Please draw the left rear leg of a wall-climbing toy lizard, with a muscular thigh and five claws. It only looks as if it walks: it must never touch the wall, and light weight matters.

Origin at the hip pivot on the wall surface; x left, y to the tail, z away from the wall, mm. A rocker swings the leg 15 degrees each way. Its arm, 5.6 wide, covers the root out to x = 12.5 from z = 15.2 to 17.6. From it hangs a round-ended key, 5.6 along x by 3.4, centred at x = 8.8, down to z = 10.5. A fixed ledge below, with its top at z = 10, reaches x = 9.5 and is 6 wide.

The body's flank runs through (14.5,−13.5), (24,−24) and (29,−38), and the shell's rim passes above at z = 18. The tail, which swings along, keeps beyond y = 12 for x above 5, and beyond y = 20 for x above 25. The packing tray ends at x = 125.

If a child holds the foot, the rocker pushes it with about 1.7 N, and the leg must give. 100,000 a year.

A rigid leg would pass the push of a held foot straight back into the drive, and joints at the knee would add pins. I mould the leg in one piece of TPE at Shore 95 A: firm enough to keep its shape off the wall, soft enough to bend. How far it gives under 1.7 N is to be tested.

The thigh and shin are hollow from below with walls of 0.7 mm, which saves mass and avoids sink marks. The four longer toes and their claws have pockets too; the shortest toe stays solid.

The socket is 0.25 mm smaller than the key and grips it, inside a collar about 1.5 mm thick. The root's underside stops at z = 10.5, half a millimetre above the ledge, so the leg swings freely but cannot drop off its key.

The sole rises to at least 3.4 mm above the wall. The longest claw reaches about 101 mm from the pivot.

The part in FreeCAD (millimetres):

```python
"""Left rear leg."""

import math
import FreeCAD as App
import Part
from FreeCAD import Vector

DRAFT = 1.0
SLOPE = math.tan(math.radians(DRAFT))
SHUT_OFF = 4 * SLOPE  # the lean of faces beside which a mould's halves shut on each other
SOFT_GRIP = 0.25
YOKE_Z0 = 15.2
KEY_Z, KEY_W, KEY_L, KEY_AT, KEY_COLLAR, ROOT_L = 10.5, 3.4, 5.6, 8.8, 2.8, 12.7  # the keys that carry legs and tail
REAR_LOBES = [
    [(10.5, 0, 3.4, 12.2, 15), (14, -1, 6, 11.8, 15.8), (24, -4.4, 6.6, 11.2, 15.6), (36, -9, 6.4, 10.4, 13.6), (43, -10.6, 5, 9.8, 12.2)],
    [(37, -8, 4, 9.8, 12.2), (45, -8.6, 6.2, 10.2, 13), (57, -6.2, 5.8, 10.2, 12.9)],
    [(51.4, -8.4, 5, 10.8, 14), (54.6, -7.6, 7.4, 10.4, 13.6), (63, -4.8, 6.4, 9.8, 12.2), (72, -2, 4.6, 8.8, 10.8)],
]
REAR_SCALES = [[(48.4, -3, 1, 13.8, 15), (52, -2.6, 2, 12, 14.4), (58, -1.4, 1.2, 10.2, 12)]]
REAR_WRIST = (69, -3)
REAR_TOES = [((71.4, -9.6), (73.6, -17.6)), ((80.6, -10.6), (89.6, -17.6)), ((85, -4.6), (97.6, -8.6)), ((88, 0.8), (101.4, 2.6)), ((83, 7), (94, 14))]
REAR_SOLE, REAR_PALM = [(-30, 5.4), (0, 5.4), (55, 5), (72, 4.2), (100, 3.4), (130, 3.4)], (76, 0, 23, 6.5)  # palm: x, y, radius and height of its arch
REAR_LIFT = 1.2  # the rear toes reach further from their pivot, and stand so much higher than the front ones
LEG_WALL = 0.7
ROOT_RELIEF = (12.5, 4.8)  # where a leg's root is cut away over the chassis's ledge: to this x, and so far to each side
TOE_CORE, CLAW_CORE, CORED_TOE = (0.62, 0.9, 6.4, 2.8), (0.25, 0.5, 4.6, 2), 13  # from, to, top and width; shorter toes stay solid
TOE_ROWS = [(0.12, 1.7, 7.2, 9.3), (0.6, 2.5, 5.6, 8.6), (0.92, 2.8, 4.8, 7.8), (1.12, 1.4, 4.4, 6)]
CLAW_ROWS = [(-0.06, 1.5, 4.6, 8), (0.25, 2.4, 3.9, 8), (0.65, 1.9, 3.4, 6.4), (1, 0.6, 3.1, 3.7)]


def box(x0, y0, x1, y1, z):
    """A rectangular wire at height z."""
    return Part.makePolygon([Vector(x0, y0, z), Vector(x1, y0, z), Vector(x1, y1, z), Vector(x0, y1, z), Vector(x0, y0, z)])


def prism(x0, y0, x1, y1, z0, z1, slope=SLOPE):
    """A drafted block that has this outline at z0 and narrows toward z1."""
    by = slope * abs(z1 - z0)
    return Part.makeLoft([box(x0, y0, x1, y1, z0), box(x0 + by, y0 + by, x1 - by, y1 - by, z1)], True, True)


def slot(a, b, z, d):
    """A wire at height z with round ends at a and b, d wide."""
    a, b = Vector(a.x, a.y, z), Vector(b.x, b.y, z)
    ahead = (b - a).normalize() * (d / 2)
    side = Vector(-ahead.y, ahead.x, 0)
    return Part.Wire([
        Part.LineSegment(a - side, b - side).toShape(),
        Part.Arc(b - side, b + ahead, b + side).toShape(),
        Part.LineSegment(b + side, a + side).toShape(),
        Part.Arc(a + side, a - ahead, a - side).toShape(),
    ])


def oblong(a, b, z0, z1, d):
    """A core pin with round ends at a and b, from z0 up to its tip at z1, d wide at the tip."""
    return Part.makeLoft([slot(a, b, z0, d + 2 * SLOPE * (z1 - z0)), slot(a, b, z1, d)], True, True)


def under(profile, reach=150):
    """All that lies under a line of (x, z) points."""
    points = [*profile, (profile[-1][0], -30), (profile[0][0], -30), profile[0]]
    face = Part.Face(Part.makePolygon([Vector(u, -reach, z) for u, z in points]))
    return face.extrude(Vector(0, 2 * reach, 0))


def eased(rows, count):
    """Rows at even steps, on curves that pass through the given ones and never overshoot them."""
    steps = [math.dist(a, b) for a, b in zip(rows, rows[1:])]
    rates = [[(v - u) / h for u, v in zip(a, b)] for a, b, h in zip(rows, rows[1:], steps)]
    slopes = [rates[0], *([2 * p * q / (p + q) if p * q > 0 else 0 for p, q in zip(a, b)] for a, b in zip(rates, rates[1:])), rates[-1]]
    out = []
    for i in range(count):
        s, k = i * sum(steps) / (count - 1), 0
        while k < len(steps) - 1 and s > steps[k]:
            s, k = s - steps[k], k + 1
        t, h = s / steps[k], steps[k]
        out.append([(1 + 2 * t) * (1 - t) ** 2 * a + t * (1 - t) ** 2 * h * p + t * t * (3 - 2 * t) * b + t * t * (t - 1) * h * q
                    for a, b, p, q in zip(rows[k], rows[k + 1], slopes[k], slopes[k + 1])])
    return out


def lobe(rows, full=0.8, wall=0.0):
    """A muscle, toe or claw: upright sides under an arch (full: 1 round, 0 ridged). With wall: the hollow under it."""
    rows = eased(rows, 7)
    sections = []
    for k, (x, y, half, side, top) in enumerate(rows):
        ahead = (Vector(*rows[min(k + 1, 6)][:2]) - Vector(*rows[max(k - 1, 0)][:2])).normalize()
        middle, end = Vector(x, y, 0) + ahead * (1.3 * wall * (1 - k / 3)), (k == 0) - (k == 6)
        half, side, top = half - wall, side - wall / 2, top - wall

        def at(across, z):
            return middle + Vector(-ahead.y, ahead.x, 0) * across + ahead * (end * SLOPE * z) + Vector(0, 0, z)

        foot, crown = half + SLOPE * side, side + (top - side) * 4 / 3
        arch = Part.BezierCurve()
        arch.setPoles([at(half, side), at(half * full, crown), at(-half * full, crown), at(-half, side)])
        sides = Part.makePolygon([at(-half, side), at(-foot, -wall), at(foot, -wall), at(half, side)])
        sections.append(Part.Wire([arch.toShape(), *sides.Edges]))
    return Part.makeLoft(sections, True, False, False, 8)


def along(a, b, rows, lift=0.0):
    """A lobe's rows on the line from a to b."""
    return [(a[0] + (b[0] - a[0]) * t, a[1] + (b[1] - a[1]) * t, half, side + lift, top + lift) for t, half, side, top in rows]


def key_block(z0, z1, grow=0.0):
    """The flat key of a yoke, its socket, or the root of a limb round it; it narrows from z0 to z1."""
    reach, wide = (KEY_L - KEY_W) / 2, KEY_W + grow
    a, b = Vector(KEY_AT - reach, 0, 0), Vector(KEY_AT + reach, 0, 0)
    tip = wide - 2 * abs(z1 - z0) * math.tan(math.radians(0.7 * DRAFT))
    return Part.makeLoft([slot(a, b, z0, wide), slot(a, b, z1, tip)], True, True)


def leg_sole():
    """What lies under a left leg."""
    (x, y, radius, high), (reach, half) = REAR_PALM, ROOT_RELIEF
    arch = Part.makeCone(radius, radius * 0.45, high - 1, Vector(x, y, 1))
    arch.rotate(Vector(x, y, 0), Vector(0, 0, 1), 90)  # the cone's seam lies clear of the toes
    return [under(REAR_SOLE), prism(-reach, -half, reach, half, KEY_Z, 0, -SHUT_OFF), arch]


def leg_hollows(wall):
    beyond_root = prism(ROOT_L + wall, -60, 120, 60, -5, 30)
    first, *rest = [lobe(rows, wall=wall) for rows in REAR_LOBES]
    return [first.common(beyond_root), *rest]


def toe_hollows():
    """The pockets under toes and claws."""
    pins = []
    for knuckle, tip in REAR_TOES:
        if math.dist(REAR_WRIST, knuckle) > CORED_TOE:
            for a, b, (start, end, top, wide) in ((REAR_WRIST, knuckle, TOE_CORE), (knuckle, tip, CLAW_CORE)):
                p, q = (Vector(*a) * (1 - t) + Vector(*b) * t for t in (start, end))
                pins.append(oblong(p, q, 0, top + REAR_LIFT, wide))
    return pins


def leg():
    lobes = [lobe(rows) for rows in REAR_LOBES + REAR_SCALES]
    for knuckle, tip in REAR_TOES:
        lobes.append(lobe(along(REAR_WRIST, knuckle, TOE_ROWS, REAR_LIFT)))
        lobes.append(lobe(along(knuckle, tip, CLAW_ROWS, REAR_LIFT), 0.1))
    # each lobe ends at a height of its own below the sole, so that no two feet share a plane
    pieces = [piece.cut(Part.makeBox(300, 300, 6.5 + 0.1 * k, Vector(-100, -150, -5))) for k, piece in enumerate(lobes)]

    root = pieces[0].cut(prism(0, -4, ROOT_L, 4, YOKE_Z0, YOKE_Z0 + 5, -SLOPE))
    limb = root.fuse(key_block(KEY_Z - 1, YOKE_Z0, KEY_COLLAR)).removeSplitter()
    for piece in pieces[1:]:
        limb = limb.fuse(piece)
    for hollow in leg_sole() + leg_hollows(LEG_WALL) + toe_hollows():
        limb = limb.cut(hollow)
    return limb.cut(key_block(YOKE_Z0, KEY_Z - 1, -SOFT_GRIP))


result = leg()
Part.show(result)
```
